This link joins the shoulder and elbow of a home robot's arm. The two axes are parallel, 150 mm apart. From the middle of the shoulder axis, x runs along it and z toward the elbow.

- Shoulder, driven side: a steel ring of radius 17 at x 16.7 to 26.7, with a 10 × 10 tang ending at z 56 and tapped M4 at z 42. Over the ring lies a disc of radius 16.5, at x 26.8 to 29.3, which doesn't turn with the link.
- Other side: an idler disc at x −21.3, four M3 on a 14 circle.
- The servo between them reaches 16 from the axis; its holder starts at 24.
- Elbow servo: 45.2 × 24.8 × 32, centred on x −2, tail at z 115, case screws at z 119, y ±10. A 2.5 plate on its +x face, 24.8 wide, runs down to z 82.
- Room for a 26 × 15 sensor board, holes 19 apart, and three wires, two of 1.8 and one of 1.3.
- Peak torque 15 N m at either joint; least possible play.
- 100 a year.

Low weight and 15 N m without play settle this link. It is sintered PA12, built lying on a wide face so that bending runs along the layers. The body is a 57 × 32 mm box with a 29 × 21 mm core for the wires.

A printed pocket is too loose for the tang, so it is broached to 10.04 mm. The tang bears from z 30 to 54 and turns the link as a couple: 6 × 15,000/(10 × 24²) = 16 MPa at the pocket's ends, which PA12 bears. Nearer the ring the pocket has 0.3 mm of play, and below z 18 the nylon stops, so that the ring itself forms the end of that ear.

The elbow servo's socket is only 11 mm deep. A slot for its plate runs 44 mm below the socket's mouth and takes the reaction torque, as the small case screws can't hold 15 N m by friction. At a printed fit of 25.1 mm for a plate of 24.8, 0.3 mm over 44 mm would let the elbow rock by 0.4° each way. So the slot is printed at 24.4 mm and broached to 24.84 mm, which leaves 0.06°. Its lowest 3.5 mm stay at 25.1 mm for the chips, and its top 1 mm to lead broach and plate in. The plate bears over the 39.7 mm between them: 6 × 15,000/(2.5 × 39.7²) = 23 MPa at the ends, which PA12 bears. A 7 mm groove leads the wires past the servo on the idler's side. Two ledges in the core carry the sensor board.

The model, in CadQuery:

```python
"""Upper arm."""

import math
import cadquery as cq

CLEAR = {2.2: 2.5, 2.5: 2.9, 2.9: 3.2, 3: 3.4, 4: 4.5, 5: 5.5, 8: 9}  # clearance holes, by screw
PILOT = {2.2: 1.9, 2.9: 2.5}  # for tapping screws
BOND = 0.3  # the play round the ring's neck, which is more than a print's scatter


def polar(r, angle):
    """A place r from the middle, so many degrees round from the front toward +x."""
    return r * math.sin(math.radians(angle)), -r * math.cos(math.radians(angle))


def grid(xs, ys):
    return [(x, y) for x in xs for y in ys]


def both(v, middle=0):
    return middle - v, middle + v


SERVO_TAIL = 35
SERVO_W = 24.8
SERVO_H = 32
HORN_T = 3
HORN_Z = 19.3
HORN_HOLES = [polar(7, a) for a in (45, 135, 225, 315)]  # four M3 on a circle of 14
SERVO_SCREW_X, SERVO_SCREW_Y = 31, 10
SERVO_SCREWS = grid((SERVO_SCREW_X,), both(SERVO_SCREW_Y))
POCKET_W, POCKET_H, POCKET_END = SERVO_W + 0.3, SERVO_H + 0.2, SERVO_TAIL + 0.1
SOCKET_MOUTH = 24
HORN_HOLE_D, HORN_BORE = 3.2, 6  # fine clearance and counterbore for the horn screws, which take the horn's whole thickness
HORN_GRIP = 6 - HORN_T
CARRIER_T = 2.5
CARRIER_TAIL = 68
RING_R = 17
RING_Z = SERVO_H / 2 + CARRIER_T + 0.2
RING_T = 10
TANG_W, TANG_ROOT, TANG_END, TANG_SCREW_AT, EAR_CUT = 10, 28, 56, 42, 18
TANG_PLAY, TANG_CHIP_ROOM = 0.04, 3.5  # the tang is milled, and its pocket is broached after printing
TAIL_SLOT_W, TAIL_LEAD = SERVO_W + TANG_PLAY, 1  # the slot for the carrier's tail is printed at 24.4 and broached to this width, below a wider mouth
STAGE_OFFSET = 2  # the servo lies so far off its link's middle, toward the idler. The sizes below are from the link's middle
IDLER_FACE, GEAR_FACE, RING_MIDDLE = HORN_Z + STAGE_OFFSET, SERVO_H / 2 - STAGE_OFFSET, RING_Z + RING_T / 2 - STAGE_OFFSET
TILT_BOARD_HOLES = grid(both(9.5), (4,))
LINK_L, LINK_W, LINK_D, LINK_R = 150, 57, 32, 7
EAR_R, EAR_TAPER_Z, WINDOW_Z, CORE_DEPTH = 11.5, 50, 33, 21
CASE_SCREW_DEPTHS = (20, 23.5)  # where the heads bear, from the servo's middle: on the idler's side, and over the carrier
LINK_TILT_AT = (0, -2.7, 50)


def pad(xs, ys, zs):
    """A block between the limits given along x, y and z."""
    return cq.Workplane("XY", origin=(sum(xs) / 2, sum(ys) / 2, sum(zs) / 2)).box(
        abs(xs[1] - xs[0]), abs(ys[1] - ys[0]), abs(zs[1] - zs[0])
    )


def bosses(d, span, spots, plane="YZ"):
    """Round bosses over a span along a plane's normal, at spots given on the two other axes."""
    return cq.Workplane(plane).workplane(offset=span[0]).pushPoints(spots).circle(d / 2).extrude(span[1] - span[0])


def flank(r, half, at):
    """Where a straight flank from a place so far out along x, and half wide, touches a round end of radius r."""
    angle = math.atan2(half, at) + math.acos(r / math.hypot(half, at))
    return r * math.cos(angle), r * math.sin(angle)


def ring_neck(play):
    """The ring, and the root of the tang that enters this link."""
    r, half, depth = RING_R + play, TANG_W / 2 + play, RING_T / 2 + play
    z, y = flank(r, half, TANG_ROOT)
    return (
        cq.Workplane("YZ", origin=(RING_MIDDLE - depth, 0, 0))
        .moveTo(-y, z)
        .lineTo(-half, TANG_ROOT)
        .lineTo(-half, TANG_ROOT + 2)
        .lineTo(half, TANG_ROOT + 2)
        .lineTo(half, TANG_ROOT)
        .lineTo(y, z)
        .threePointArc((0, -r), (-y, z))
        .close()
        .extrude(2 * depth)
        .edges("|X")
        .edges(">>Z[-2]")
        .fillet(6)
    )


def geared_fork(link):
    """What the ears of a fork along z take: on one side the ring's tang, and on the other the idler's screws.
    The ring stands for the end of its ear, and is rounder and wider than the plain one"""
    outer = LINK_W / 2
    return (
        link.cut(pad((GEAR_FACE, outer), both(RING_R), (-RING_R, EAR_CUT)))
        .cut(ring_neck(BOND))  # the ring's neck has the play of a print
        .cut(pad(both((RING_T + TANG_PLAY) / 2, RING_MIDDLE), both((TANG_W + TANG_PLAY) / 2), (EAR_CUT, TANG_END + TANG_CHIP_ROOM)))
        .cut(bosses(CLEAR[4], (RING_MIDDLE, outer), [(0, TANG_SCREW_AT)]))
        .cut(bosses(HORN_HOLE_D, (-IDLER_FACE, -outer), HORN_HOLES))
        .cut(bosses(HORN_BORE, (-(IDLER_FACE + HORN_GRIP), -outer), HORN_HOLES))
    )


def tilt_screws(at):
    """Where the screws of a tilt board stand that lies face down at that place."""
    return [(at[0] + x, at[1] - y) for x, y in TILT_BOARD_HOLES]


def ear_line(half_depth, z):
    """Where a straight flank from (half_depth, z) touches a fork's round end."""
    angle = math.atan2(z, half_depth) - math.acos(EAR_R / math.hypot(half_depth, z))
    return EAR_R * math.cos(angle), EAR_R * math.sin(angle)


mouth_chamfer = 0.6

mouth, half, (touch_y, touch_z) = LINK_L - SOCKET_MOUTH, LINK_D / 2, ear_line(LINK_D / 2, EAR_TAPER_Z)
link = (
    cq.Workplane("YZ", origin=(-LINK_W / 2, 0, 0))
    .moveTo(touch_y, touch_z)
    .lineTo(half, EAR_TAPER_Z)
    .lineTo(half, mouth)
    .lineTo(-half, mouth)
    .lineTo(-half, EAR_TAPER_Z)
    .lineTo(-touch_y, touch_z)
    .threePointArc((0, -EAR_R), (touch_y, touch_z))
    .close()
    .extrude(LINK_W)
    .intersect(pad(both(LINK_W / 2), both(half), (-EAR_R, LINK_L - EAR_R)).edges("|Z").fillet(LINK_R))
    .faces(">Z")
    .edges()
    .chamfer(mouth_chamfer)
)

window = pad((-IDLER_FACE, HORN_Z), both(half), both(WINDOW_Z)).edges("|Y").fillet(2)
window_lead = (
    cq.Workplane("XZ", origin=(0, half, 0))
    .polyline([(-IDLER_FACE - 0.8, -EAR_R), (0, -EAR_R), (0, 1.5 - EAR_R), (-IDLER_FACE, 1.5 - EAR_R)])
    .close()
    .extrude(LINK_D)
)
link = link.cut(window).cut(window_lead)

link = link.cut(pad(both(POCKET_H / 2, -STAGE_OFFSET), both(POCKET_W / 2), (LINK_L - POCKET_END, mouth)))
tail_x, tail_end = (GEAR_FACE, GEAR_FACE + CARRIER_T + 0.1), LINK_L - CARRIER_TAIL - 0.2
link = link.cut(pad(tail_x, both(TAIL_SLOT_W / 2), (tail_end, mouth)))  # for the carrier's tail
for zs in ((tail_end, tail_end + TANG_CHIP_ROOM), (mouth - TAIL_LEAD, mouth)):  # room for the broach's chips, and the way in
    link = link.cut(pad(tail_x, both(POCKET_W / 2), zs))
link = link.edges(
    cq.selectors.BoxSelector(
        (-IDLER_FACE, -POCKET_W / 2 - 0.1, mouth - 0.01), (IDLER_FACE, POCKET_W / 2 + 0.1, mouth + 0.01)
    )
).chamfer(0.4)

# the hollow core, and a groove for the harness beside the servo
link = link.cut(pad(both(GEAR_FACE + 0.5), both(CORE_DEPTH / 2), (0, mouth)).edges("|Z").fillet(3))
link = link.cut(pad((0, -IDLER_FACE), both(3.5), (TANG_END + 8, mouth)))

ledge = (LINK_TILT_AT[2], LINK_TILT_AT[2] + 7)
for x, y in tilt_screws(LINK_TILT_AT):  # ledges for the tilt board
    link = link.union(pad(both(2.8, x), (-CORE_DEPTH / 2 - 1, y + 2.8), ledge))
link = link.cut(bosses(PILOT[2.2], ledge, tilt_screws(LINK_TILT_AT), "XY"))

link = geared_fork(link)

spots = [(y, LINK_L - x) for x, y in SERVO_SCREWS]
link = link.cut(bosses(CLEAR[2.2], both(LINK_W / 2), spots))
for way, depth in zip((-1, 1), CASE_SCREW_DEPTHS):
    link = link.cut(bosses(4.6, (way * depth - STAGE_OFFSET, way * LINK_W / 2), spots))

result = link
```
